A cleaning robot backs into its dock to charge. Two contacts on its rounded back meet sprung ones in the dock. This brief is for the robot's contact.

Datum: the robot's vertical axis and the floor.
- The plastic back has a radius of 172.5 mm.
- Slots for fixing lie 18° and 37.5° from straight back. They are 1.25 mm wide and run from 64.65 mm up to the rim at 69.5 mm. The one at 37.5° is a closed pocket, 6.3 mm deep; the one at 18° goes through the wall, 2.4 mm thick, into a dry room.
- The dock's contact is 67 mm up and 80 mm off the centre line. The robot may arrive 20 mm to either side.
- It carries 24 V, 1.5 A, and a wire is soldered to it inside.
- The dock's contact wipes over it several times a day; wet floors are near.
- Two per robot, 200,000 a year, the same part left and right.

The dock may miss by 20 mm, so the contact has to be long: an arc between the two slots, 59 mm round the back, which covers 53 to 105 mm off the centre line.

Brass C260 bends without cracking and solders well, and nickel plating keeps it bright in damp air. The strip is 4.5 mm wide and 0.46 mm thick. At 1.5 A that is 1.5 / (4.5 × 0.46) = 0.7 A/mm², so it stays cool.

A tab at each end turns inward round a 0.5 mm radius and reaches 6 mm into its slot, where it is glued. The tab at 18° stands 3.6 mm out of the wall inside, and also takes the wire. The plastic behind the arc carries the dock's push, so the strip needn't be stiff.

It is stamped from coil, bowed and bent in one run. Both ends are alike, so one part serves both sides.

CAD program (build123d, mm):

```python
"""Charging strip. An arc about the robot's axis, with a tab bent in at each end.

Drawn with its middle on -y and half its width at z = 0; on the robot these lie 27.75° from straight back and 67 mm above the floor.
"""

import math
from build123d import *

DRAFT = 1
RADIUS = 172.5
CONTACT_FROM = 18
CONTACT_TO = 37.5
CONTACT_W = 4.5
CONTACT_T = 0.46
CONTACT_BEND = 0.5
CONTACT_TAB = 6
CONTACT_HALF, CONTACT_CORNER_R = (CONTACT_TO - CONTACT_FROM) / 2, RADIUS - CONTACT_BEND
CONTACT_ARC = CONTACT_HALF - math.degrees(CONTACT_BEND / CONTACT_CORNER_R)


def polar(r, bearing, about=(0, 0)):
    return about[0] + r * math.sin(math.radians(bearing)), about[1] - r * math.cos(math.radians(bearing))


def rect(x0, x1, y0, y1, r=0):
    with BuildSketch() as sketch:
        with Locations(((x0 + x1) / 2, (y0 + y1) / 2)):
            RectangleRounded(abs(x1 - x0), abs(y1 - y0), r) if r else Rectangle(abs(x1 - x0), abs(y1 - y0))
    return sketch.sketch


def disc(d, *places):
    with BuildSketch() as sketch:
        with Locations(*(places or [(0, 0)])):
            Circle(d / 2)
    return sketch.sketch


def ring(outer, inner, *places):
    return disc(outer, *places) - disc(inner, *places)


def outline(*corners):
    """A polygon; a corner (x, y, r) is rounded."""
    area = sum(a[0] * b[1] - a[1] * b[0] for a, b in zip(corners, corners[1:] + corners[:1]))
    with BuildSketch() as sketch:
        Polygon(*[c[:2] for c in corners[::1 if area > 0 else -1]], align=None)
        for x, y, r in (c for c in corners if len(c) > 2):
            fillet(sketch.vertices().sort_by_distance((x, y, 0))[0], r)
    return sketch.sketch


def wedge(start, end, reach=400):
    """A sector between two bearings."""
    return outline((0, 0), *[polar(reach, start + (end - start) * k / 4) for k in range(5)])


def both_sides(sketch):
    return sketch + sketch.mirror(Plane.YZ)


ALONG_Y = Plane(origin=(0, 0, 0), x_dir=(1, 0, 0), z_dir=(0, -1, 0))  # sketched in x and z


def prism(sketch, start, end, taper=0, on=Plane.XY):
    """The sketch drawn from start to end along z, x or y, narrowing by its draft on the way."""
    start, end = (-start, -end) if on is ALONG_Y else (start, end)
    base, solids = on.offset(start), []
    way = base.z_dir * math.copysign(1, end - start)
    for face in sketch.faces():
        with BuildPart() as feature:
            extrude(base * face, abs(end - start), dir=way)
            if taper:
                draft([f for f in feature.faces() if abs(f.normal_at().dot(way)) < 0.01], Plane(base.origin, z_dir=way), taper)
        solids += feature.solids()
    return Part(solids)


def pad(sketch, start, end, taper=DRAFT, on=Plane.XY):
    add(prism(sketch, start, end, taper, on))


def block(sketch, start, end, on=Plane.XY):
    pad(sketch, start, end, 0, on)


corner = Rot(0, 0, CONTACT_ARC) * Pos(0, -CONTACT_CORNER_R)
bend = ring(2 * (CONTACT_BEND + CONTACT_T), 2 * CONTACT_BEND) & rect(0, 5, -5, 0)
tab = rect(CONTACT_BEND, CONTACT_BEND + CONTACT_T, 0, CONTACT_TAB - CONTACT_BEND)
with BuildPart() as strip:
    block((ring(2 * (RADIUS + CONTACT_T), 2 * RADIUS) & wedge(-CONTACT_ARC, CONTACT_ARC)) + both_sides(corner * (bend + tab)), -CONTACT_W / 2, CONTACT_W / 2)

result = strip.part
```
